Everything at the tail of a snake robot hangs on this part: the covers, the supply cable and its socket block. Datum: last hinge along y at x = 0, body along x.

- In front: a fork's base, rear face at x = 34.75, four M2.5 screws at y = ±8, z = ±6.
- At the sides: two cover shells, seated at y = ±11, each with four M2.5 screws at x = 37.25, z = ±12 and ±18.5. They leave z = ±21.7 free.
- Behind: an end cap seated at x = 53, M2.5 on a 16 mm square. This part takes the two at z = −8.
- Cable: 6 mm, in a rubber boot 8.8 mm across, on the centre line. A separate clamp presses it from +z, with M2.5 screws at x = 44.4, y = ±7.5. The cores leave forward of the boot, toward +y.
- Socket block: seated at z = −11, M2.5 at x = 46.5, y = −5.

The last joint can press the tail's end, at x = 58, on a rung with 57 N. Two a year.

Seventeen M2.5 threads meet in a piece the size of a thumb, and some are undone for service. That asks for metal, so I mill it from 6061-T6 square bar and tap it in a jig.

A flange 22 x 43 x 5 mm lies on the fork's base. Its narrow sides carry the shells' eight screws, and its 43 mm just fits between the shells' ends. The 57 N at the tail's tip makes 57 × 23.25 mm = 1.3 N m at this face. Over 12 mm between screw rows that is 110 N, or 55 N a screw, which is little for M2.5.

Behind the flange stands half a clamp, 22 mm wide, from the flange to x = 53. Its groove has a 4 mm radius about the centre line. Its top lies 0.15 mm below that line, and the clamp's face as far above it, so the jaws can draw together. With this gap of 0.3 mm the bore is 8 mm and squeezes the boot by 0.8 mm; drawn shut, it is 7.7 mm high and squeezes the boot by 1.1 mm.

A notch 7 mm wide in the flange lets the cores out toward +y before the boot begins.

The model, in FreeCAD:

```python
"""Tether anchor."""

import FreeCAD as App
import Part
from FreeCAD import Vector

LINK = 70
M25 = (2.5, 0.45, 4.5, 2.5, 2)
TAPPED, TAPPED_DEEP = 4.7, 6
TAP_DRILL, TAP_RUN_OUT = M25[0] - M25[1], 2 * M25[1]
SERVO_L = 46.5
SERVO_NOSE = 11.25
SERVO_BACK = SERVO_NOSE - SERVO_L
SERVO_END = LINK + SERVO_BACK
END_HOLES = [(y, z) for y in (-8, 8) for z in (-6, 6)]  # the fork's screws: 16 apart in y, 12 in z
TAIL_END = 58
TAIL_WALL = 5
TAIL_ROW = (-18.5, -12, 12, 18.5)
TAIL_SQUARE = 16
ANCHOR_W, FLANGE_H, FLANGE_T, GRIP_D, GRIP_GAP = 22, 43, 5, 8, 0.3  # the tail cap's holes still fit when the gap is drawn shut
FLANGE_END = SERVO_END + FLANGE_T
ANCHOR_END = TAIL_END - TAIL_WALL
TAIL_ROW_X = SERVO_END + FLANGE_T / 2
CLAMP_X, CLAMP_SPAN, NOTCH_W = 44.4, 15, 7
BLOCK_SCREW = (46.5, 5)


def tapped_hole(depth, start, direction):
    """An M2.5 thread from start along direction, and the drilled hole beyond it."""
    thread = Part.makeCylinder(M25[0] / 2, depth, start, direction)
    drilled = Part.makeCylinder(TAP_DRILL / 2, depth + TAP_RUN_OUT, start, direction)
    return thread.fuse(drilled).removeSplitter()


def jaw(start):
    """One half of the tether clamp, below the body's axis, with two tapped holes for the tail cap."""
    half = Part.makeBox(ANCHOR_END - start, ANCHOR_W, (ANCHOR_W - GRIP_GAP) / 2,
                        Vector(start, -ANCHOR_W / 2, -ANCHOR_W / 2))
    return half.cut([tapped_hole(TAPPED, Vector(ANCHOR_END, y, -TAIL_SQUARE / 2), Vector(-1, 0, 0))
                     for y in (-TAIL_SQUARE / 2, TAIL_SQUARE / 2)])


# flange, with a notch through which the tether's cores leave toward +y
flange = Part.makeBox(FLANGE_T, ANCHOR_W, FLANGE_H, Vector(SERVO_END, -ANCHOR_W / 2, -FLANGE_H / 2))
notch = Part.makeBox(FLANGE_T, ANCHOR_W, NOTCH_W, Vector(SERVO_END, 0, -NOTCH_W / 2))
anchor = flange.cut(notch).fuse(jaw(FLANGE_END)).removeSplitter()

# the tether's bore, with its seam toward +y, in the notch and the gap
bore = Part.makeCylinder(GRIP_D / 2, ANCHOR_END - SERVO_END)
bore.Placement = App.Placement(Vector(SERVO_END, 0, 0), App.Rotation(Vector(1, 1, 1), 120))
anchor = anchor.cut(bore)

# for the fork, the shells and the clamp
holes = [tapped_hole(TAPPED_DEEP, Vector(SERVO_END, y, z), Vector(1, 0, 0)) for y, z in END_HOLES]
holes += [tapped_hole(TAPPED_DEEP, Vector(TAIL_ROW_X, way * ANCHOR_W / 2, z), Vector(0, -way, 0))
          for way in (-1, 1) for z in TAIL_ROW]
holes += [tapped_hole(TAPPED_DEEP, Vector(CLAMP_X, way * CLAMP_SPAN / 2, -GRIP_GAP / 2), Vector(0, 0, -1))
          for way in (-1, 1)]
holes.append(tapped_hole(TAPPED, Vector(BLOCK_SCREW[0], -BLOCK_SCREW[1], -ANCHOR_W / 2), Vector(0, 0, 1)))

result = anchor.cut(holes)
Part.show(result)
```
